Two chains run side by side round the lower rear corner of a carton lift. Their idler wheels share one fixed axle, held at its outer end only. Take the inner chain's middle plane as zero and measure outward.

- Wheels: at 0 and 95 mm, each on two 30 × 62 × 16 mm ball bearings, at −2 to +30 and +93 to +125. A loose spacer tube fills the space between the pairs.
- Both wheels and the spacer must slide on from the free end. The outer wheel's hub ends at +150 and is bored 54 mm there.
- Flange: 12 mm thick, inner face at +179, hole 35.3 mm, flat wall behind. The axle is welded to its inner face only.
- Service loads: 2.0 kN on the inner wheel and 1.4 kN on the outer. In a jam the inner one reaches 4.7 kN.
- Quantity: 60 a year.

Since everything slides on from one end, the axle has to keep the bearings' 30 mm bore as far as +125. That makes the end of this seat the weak section.

In service it bends with 2,000 × 125 + 1,400 × 30 = 292 N m, or 110 MPa. In a jam the moment is 630 N m and the stress 237 MPa. S235 would yield, so I use S355. In bar of over 40 mm it yields at 335 MPa, which keeps 29 % in hand.

Beyond the seat, a 37 mm collar 3 mm long stops the outer bearing by its inner ring. The body then grows to 45 mm, clear of the hub's 54 mm bore, and runs to the flange. A 35 mm spigot enters the flange and stops 2 mm short of the wall. One circlip groove at the tip holds the whole row. All of this is round, so it is turned in one piece.

The model, in build123d:

```python
"""Twin stub."""

import math
from collections import namedtuple
from build123d import *

Angle = namedtuple("Angle", "leg wall")
Tube = namedtuple("Tube", "w h wall r")
POST = Angle(80, 6)
BEAM = Tube(80, 80, 3, 6)
WIDTH = 1570
X_POST = WIDTH / 2
X_NEST = X_POST - POST.wall
PLATE_T = 8
X_WALL = X_NEST - BEAM.w  # the side plates' outer face
X_PLATE = X_WALL - PLATE_T
SWING_T = 15
SWING_OUT, BOSS_IN, BOSS_PLAY = 58, 20, 0.5  # for other stubs than this one
PIVOT_STUB_D = 50
LARGE_GROOVE, GROOVE_LAND = (37.5, 1.85), 4  # DIN 471 40
X_INNER, X_OUTER = 500, 595
BEARING_W = 16
BEARING_AT = -2
BEARING_END = BEARING_AT + 2 * BEARING_W
STUB_SEAT = 29.99
SHAFT_GROOVE = (28.6, 1.6)
STUB_D, STUB_TIP, STUB_COLLAR, STUB_COLLAR_L, STUB_SPIGOT = 45, -7, 37, 3, 35
FLANGE_T = 12
X_FLANGE = X_PLATE - FLANGE_T
SHAFT_D = 40
SHAFT_PLAY = 0.05
BOSS_L = X_OUTER - X_INNER - BOSS_PLAY


def half_section(points):
    """(radius, z) corners, for a revolve about z."""
    with BuildSketch(Plane.XZ) as section:
        Polygon(*points, align=None)
    return section.sketch


STUBS = {"Short stub": [X_OUTER], "Long stub": [X_INNER], "Twin stub": [X_INNER, X_OUTER]}  # the chains that each carries
Stub = namedtuple("Stub", "outline clip_at groove")


def stub_sizes(name):
    """The outline runs from the tip to the spigot; z = 0 is the middle of the innermost chain."""
    if name == "Pivot stub":
        clip_at, groove, flange, plate_t = -BOSS_IN - BOSS_PLAY, LARGE_GROOVE, X_FLANGE - X_INNER, FLANGE_T
        tip, seat, body = math.floor(clip_at - groove[1] - GROOVE_LAND), (SHAFT_D - SHAFT_PLAY) / 2, PIVOT_STUB_D / 2
        shoulder = 2 * (BOSS_L + BOSS_PLAY) - BOSS_IN
        steps = [(body, shoulder)]
    else:
        planes = STUBS.get(name, [0])
        clip_at, groove, tip, seat, body = BEARING_AT, SHAFT_GROOVE, STUB_TIP, STUB_SEAT / 2, STUB_D / 2
        flange, plate_t = (X_FLANGE - planes[0], FLANGE_T) if name in STUBS else (SWING_OUT, SWING_T)
        shoulder = planes[-1] - planes[0] + BEARING_END
        steps = [(STUB_COLLAR / 2, shoulder), (STUB_COLLAR / 2, shoulder + STUB_COLLAR_L), (body, shoulder + STUB_COLLAR_L)]
    spigot, end = STUB_SPIGOT / 2, flange + plate_t - 2
    return Stub([(seat - 1, tip), (seat, tip + 1), (seat, shoulder), *steps, (body, flange), (spigot, flange), (spigot, end - 1), (spigot - 1, end)],
                clip_at, groove)


name = "Twin stub"

outline, clip_at, (groove_d, groove_w) = stub_sizes(name)
with BuildPart() as piece:
    revolve(half_section([(0, outline[0][1]), *outline, (0, outline[-1][1])]), Axis.Z)
    with BuildSketch(Plane.XY.offset(clip_at)):
        Circle(STUB_D)
        Circle(groove_d / 2, mode=Mode.SUBTRACT)
    extrude(amount=-groove_w, mode=Mode.SUBTRACT)

result = piece.part
```
